We need a roof for a small drone's body, 300 a year. A battery and an action camera, 0.23 kg together, are strapped on top of it.

From the body's centre, with x toward the tail, M3 screws go down into posts at (-74.5, ±10), (±32, ±11) and (74.5, ±7). Camera side plates push 4.8 x 2 mm tabs up at (-65.5, ±11.6). An action camera's mount may use M3 holes on a 30.5 mm square about the centre. The 12 mm strap passes under the plate at x = 0 and must not slide along.

Four propeller guards stand beside the plate. Their rims, 42.5 mm in radius about (±45, ±56.8), rise above its underside, so it must stay between them. A 50 N knock on a motor arm can push one middle post up with as much as 250 N, shared with the floor plate. Weight is tight, and carbon laminate is not stocked.

The steady load is small: 2.3 N midway between posts 64 mm apart gives 37 N·mm, or about 4 MPa at the narrowest section. Phenolic laminate 2 mm thick takes that at half the weight of aluminium. It is drilled and routed. Its share of a hard knock has to be tested.

The guards shape the outline. The plate is 37 mm wide at the shoulders, where the 30.5 mm pattern needs an edge, and tapers toward the tail to stay about 0.7 mm clear of the rims. Between the shoulders it narrows to 31.6 mm, and the steps keep the strap from sliding.

Ten windows take out weight. The four in the middle leave an X that joins the shoulders. All their corners have at least 0.9 mm radius for the cutter. The tab slots are 6.2 x 2.1 mm with round ends, and the edge bulges beside them to keep 2 mm of material.

CAD program (build123d, mm):

```python
"""Top plate."""

from build123d import *

M3_CLEAR = 3.2
PLATE_T = 2
CUT_R = 0.9  # smallest inside corner of a routed piece
END_X = 74.5
NOSE_POST = (-END_X, 10)
MID_POST = (32, 11)
TAIL_POST = (END_X, 7)
STACK_LARGE = 30.5  # 30.5 x 30.5 board pattern, M3
CAMERA_BAY = 21.2  # between the camera side plates, for a camera 21.1 wide
TAB_X = -65.5
SLOT_L = 6.2
SLOT_W = 2.1
SLOT_Y = (CAMERA_BAY + PLATE_T) / 2
EAR = 3.5
PLATE_END = END_X + EAR
NOSE_Y = NOSE_POST[1] + EAR
BULGE_Y = 14.7
SHOULDER_Y = 18.5
WAIST_Y = 15.8  # the battery strap runs here
NOSE_SIDE = [(-PLATE_END, NOSE_Y, 3), (TAB_X - 5, NOSE_Y, 2), (TAB_X - 3, BULGE_Y, 3), (TAB_X + 3, BULGE_Y, 3), (TAB_X + 5, NOSE_Y, 2), (-36, NOSE_Y, 45)]
SHOULDER = [(8, WAIST_Y, 2), (10.8, SHOULDER_Y, 3), (24, SHOULDER_Y, 3)]
TAIL_SIDE = [(33.5, 14.5, 30), (PLATE_END, 10.2, 3.2)]
TOP_NOSE = [(-69.5, 4, 4), (-PLATE_END, 7.5, 2)]
TOP_TAIL = [(PLATE_END, 3.8, 3), (65, 2.3, 2.4)]
NOSE_WINDOW = [(-65.3, 1.7, 1.5), (-50.3, 1.7, 1.2), (-54.3, 8.7, 1.2), (-65.3, 4.8, 1.5)]
CAMERA_WINDOW = [(-45.3, 1.7, 1.2), (-38.6, 1.7, 1.2), (-32.8, 5.3, CUT_R), (-37, 9, 1.2), (-49.6, 9, 1.2)]
TAIL_WINDOW = [(36.3, 2.3, CUT_R), (49.5, 2.3, 8), (59.4, 3.8, CUT_R), (59.4, 5.9, CUT_R), (40.2, 7.2, 1.2)]
CROSS_END_WINDOW = [(4.6, 0, 1.6), (20.8, -10.4, CUT_R), (20.8, 10.4, CUT_R)]
CROSS_SIDE_WINDOW = [(0, 2.5, 3), (14.8, 11.5, CUT_R), (-14.8, 11.5, CUT_R)]


def flipped(points, sx=1, sy=-1):
    return [(sx * x, sy * y, *rest) for x, y, *rest in points]


def whole(half):
    """A right half and its mirror image, as one run of corners."""
    return half + flipped(half)[::-1]


def pair(point):
    return whole([point])


def four(point):
    return pair(point) + flipped(pair(point), sx=-1, sy=1)


def rounded(corners):
    """A face through corners (x, y, radius)."""
    with BuildSketch(mode=Mode.PRIVATE) as sketch:
        Polygon(*[corner[:2] for corner in corners], align=None)
        for x, y, radius in corners:
            if radius:
                fillet(sketch.vertices().sort_by_distance((x, y, 0))[0], radius)
    face = sketch.face()
    return face if face.normal_at().Z > 0 else -face


END_POSTS = pair(NOSE_POST) + pair(TAIL_POST)
MID_POSTS = four(MID_POST)
FLANK = NOSE_SIDE + flipped(SHOULDER, sx=-1, sy=1)[::-1] + SHOULDER + TAIL_SIDE

with BuildPart() as plate:
    with BuildSketch():
        add(rounded(whole(TOP_NOSE + FLANK + TOP_TAIL)))
        for window in (NOSE_WINDOW, CAMERA_WINDOW, CROSS_SIDE_WINDOW, TAIL_WINDOW):
            add([rounded(window), rounded(flipped(window))], mode=Mode.SUBTRACT)
        add([rounded(CROSS_END_WINDOW), rounded(flipped(CROSS_END_WINDOW, sx=-1))], mode=Mode.SUBTRACT)
        with Locations(*pair((TAB_X, SLOT_Y))):
            SlotOverall(SLOT_L, SLOT_W, mode=Mode.SUBTRACT)
    extrude(amount=PLATE_T)
    with Locations(*END_POSTS, *MID_POSTS):
        Hole(M3_CLEAR / 2)
    with GridLocations(STACK_LARGE, STACK_LARGE, 2, 2):
        Hole(M3_CLEAR / 2)

result = plate.part
```
